Underneath each motor of a quadcopter is an open aluminium cup, through which the cooling air leaves and where the motor wires turn into the arm. Design its guard; 1,200 a year.

Take the cup's lower face and the motor axis as datum. The rim is 53 mm outside with a 49 mm bore. Four lugs of 3 mm radius, tapped M2.5, stand at (±19, ±21). On the -x side the arm's sleeve begins 27 mm from the axis and hangs up to 4 mm below the face. The landing board is 7.4 mm below the face, and everything, heads included, must stay clear of it.

The motor's own vents have 470 mm² of free area; the guard should not be the bottleneck. Stones of 15 mm and more must stay out. It lives in sun and dust, and carries no load but knocks. It should find its place by itself before it is fixed.

At 1,200 a year a small mould pays, and ASA stands sunlight. The plate is 1.4 mm thick and follows the cup's outline, which keeps it 0.5 mm short of the arm's sleeve. With M2.5 button heads below, it still clears the landing board by 4.6 mm.

Six bars, 3 mm wide, run from a 14 mm centre disc to a ring at 43 mm diameter. They leave about 1,020 mm² open, over twice the motor's vents, while the largest ball that passes is about 12 mm.

A low ring, 1.4 mm high, enters the cup's bore and centres the cover while the screws are started. Being round, it doesn't set the angle: the cover must still be turned by hand until its lugs lie on the cup's. So, as drawn, it doesn't find its place by itself. To mend that, one lug on the +x side must get a raised rim round its outer half, 1.4 mm high, 1 mm thick and 0.2 mm clear of the cup's lug, with the plate 1.2 mm wider there to carry it. Slipped over the cup's lug, the rim sets the angle, and it still needs no slide. The ring is about 1 mm thick, with 0.1 mm of draft on each side, and stands 0.4 to 0.5 mm clear of the bore. The 0.4 mm fillet at its foot just fills that gap. All windows and holes run straight through along the draw, so the mould needs no slides.

CAD program (build123d, mm):

```python
"""Mount cover. A grille under the cup, for the motor's cooling air; a lip centres it"""

import math
from functools import cache
from build123d import *

M2, M25, M3 = 2, 2.5, 3
CLEAR = {M2: 2.2, M25: 2.7, M3: 3.2}
CUP_D = 53
CUP_WALL = 2
LUG_X, LUG_Y, LUG_R, LUG_BLEND = 19, 21, 3, 3
LUGS = [(sx * LUG_X, sy * LUG_Y) for sx in (1, -1) for sy in (1, -1)]
COVER_T, COVER_BLEND = 1.4, 0.4
GRILLE_IN, GRILLE_OUT, GRILLE_WEB, GRILLE_BARS, GRILLE_R = 7, 21.5, 3, 6, 1.5  # twice the area of the motor's vents
UP = (Align.CENTER, Align.CENTER, Align.MIN)


def polar(radius, angle):
    return radius * math.cos(math.radians(angle)), radius * math.sin(math.radians(angle))


def spoked(inner, outer, web, count, corner, start=0):
    """The windows of a wheel, between straight spokes."""
    with BuildSketch() as windows:
        Circle(outer)
        Circle(inner, mode=Mode.SUBTRACT)
        with PolarLocations(outer / 2, count, start):
            Rectangle(outer + 1, web, mode=Mode.SUBTRACT)
        fillet(windows.vertices(), corner)
    return windows.sketch


@cache
def cup_face():
    """The cup with its four lugs: the cover's outline too."""
    to_lug, to_blend = math.hypot(LUG_X, LUG_Y), CUP_D / 2 + LUG_BLEND
    spread = math.degrees(math.acos((to_lug ** 2 + to_blend ** 2 - (LUG_R + LUG_BLEND) ** 2) / (2 * to_lug * to_blend)))
    with BuildSketch() as face:
        Circle(CUP_D / 2)
        for x, y in LUGS:
            blends = [polar(to_blend, math.degrees(math.atan2(y, x)) + side * spread) for side in (1, -1)]
            with BuildLine():
                feet = [Vector(centre) * (CUP_D / 2 / to_blend) for centre in blends]
                necks = [Vector(x, y) + (Vector(centre) - Vector(x, y)) * (LUG_R / (LUG_R + LUG_BLEND)) for centre in blends]
                RadiusArc(feet[0], necks[0], -LUG_BLEND)
                ThreePointArc(necks[0], Vector(x, y) * (1 + LUG_R / to_lug), necks[1])
                RadiusArc(necks[1], feet[1], -LUG_BLEND)
                Line(feet[1], feet[0])
            make_face()
    return face.sketch


cup, lip = cup_face(), CUP_D / 2 - CUP_WALL - COVER_BLEND
windows = spoked(GRILLE_IN, GRILLE_OUT, GRILLE_WEB, GRILLE_BARS, GRILLE_R)
with BuildPart() as cover:
    extrude(cup, amount=COVER_T, dir=(0, 0, -1))
    Cone(lip, lip - 0.1, COVER_T, align=UP)
    Cone(lip - 1.1, lip - 1, COVER_T, align=UP, mode=Mode.SUBTRACT)
    fillet(cover.edges().filter_by(GeomType.CIRCLE).filter_by(lambda e: e.radius < lip + 0.01 and e.length > CUP_D).group_by(Axis.Z)[0], COVER_BLEND)
    with Locations(LUGS):
        Hole(CLEAR[M25] / 2)
    extrude(windows, amount=COVER_T, dir=(0, 0, -1), mode=Mode.SUBTRACT)

result = cover.part
```
